Carries the home switch beside a linear axis. Datum: the base's side face (y = 0, outward), the base's top (z = 0) and the bracket's nominal middle (x = 0).
- The base has M3 threads in its side at x = −10.5 and 6.5, z = −6.5.
- The slotted photo switch is 12.5 × 13 in plan and spans x = −10.5 to 2. Its base must lie at z = −16 and its slot must be centred on y = 11.5. Two M2.5 screws hold it from above at x = −1.2, y = 8 and 15.
- A vane on the carriage passes through the slot along x; its lower edge is at z = −8.
- The switching point must be adjustable along x by about 4 mm, to match the index mark of a scale.
- Nothing may reach below z = −19 or above z = 0, apart from the switch and vane.
- Only the switch's 2 g and the carriage's accelerations load it.
- 1,000 a year.

An upright against the base and a shelf under the switch make a simple L, so I laser cut and bend it from 304, which needs no coating. The sheet is 2.5 thick, so that the M2.5 threads for the switch can be tapped straight into the shelf with no nuts below. The threads at y = 8 start only 1.75 from the bend, which would pull holes cut in the flat out of round, so these are drilled and tapped after bending.

The shelf's underside is at z = −18.5, which puts the switch at −16 and stays above the limit. It reaches 18.5 out, just past the switch. The upright is 16 high and ends 2.5 below the base's top.

Two slots, 10 × 3.4 and 15 apart, take the M3 screws. With the screws 17 apart, the bracket can slide 5 mm in all: from its nominal place 4.5 toward −x, but only 0.5 toward +x. The index mark may lie to either side, so both slots must move 1.5 toward −x, from ±7.5 to −9 and 6. That gives 3 toward −x and 2 toward +x, and leaves 2 of sheet beyond the outer slot. One of the screws lies behind the switch, so the bracket is set first and the switch goes on afterwards. A second pair of M2.5 threads lies 7 mm along the shelf.

The model, in build123d:

```python
"""Switch bracket. Its slots are set before the switch goes on, to put the vane's edge beside the scale's index mark."""

from build123d import *

CLEARANCE = {2.5: 2.9, 3: 3.4, 4: 4.5, 5: 5.5, 6: 6.6}
SWITCH_OUT = 11.5  # middle of switch and vane, from the base's side
SWITCH_HOLES = 7
SWITCH_X = -1.2
SWITCH_TAPS = [(SWITCH_X + j * SWITCH_HOLES, SWITCH_OUT + k * SWITCH_HOLES / 2) for j in (0, 1) for k in (-1, 1)]
BRACKET_L, BRACKET_H, BRACKET_W, BRACKET_T, BRACKET_DROP = 32, 16, 18.5, 2.5, 18.5
BRACKET_SLOT_L, BRACKET_SLOT_X, BRACKET_SLOT_DROP = 10, 7.5, 6.5
SHEET_R = 1  # at the upright's top corners


def folded(t, run, rise):
    """Section of a sheet bent square at a radius of one thickness, its outer corner at the origin."""
    with BuildSketch(mode=Mode.PRIVATE) as section:
        Polygon((0, 0), (run, 0), (run, t), (t, t), (t, rise), (0, rise), align=None)
        fillet(section.vertices().sort_by_distance((t, t))[0], t)
        fillet(section.vertices().sort_by_distance((0, 0))[0], 2 * t)
    return section.sketch


with BuildPart() as bracket:
    with BuildSketch(Plane.YZ):
        with Locations((0, -BRACKET_DROP)):
            add(folded(BRACKET_T, BRACKET_W, BRACKET_H))
    extrude(amount=BRACKET_L / 2, both=True)
    fillet(bracket.edges().filter_by(Axis.Y).group_by(Axis.Z)[-1], SHEET_R)
    with BuildSketch(Plane.XZ):
        with Locations([(k * BRACKET_SLOT_X, -BRACKET_SLOT_DROP) for k in (-1, 1)]):
            SlotOverall(BRACKET_SLOT_L, CLEARANCE[3])
    extrude(amount=-BRACKET_T, mode=Mode.SUBTRACT)
    with Locations([(x, y, -BRACKET_DROP) for x, y in SWITCH_TAPS]):
        Hole(2.5 / 2, BRACKET_T)

result = bracket.part
```
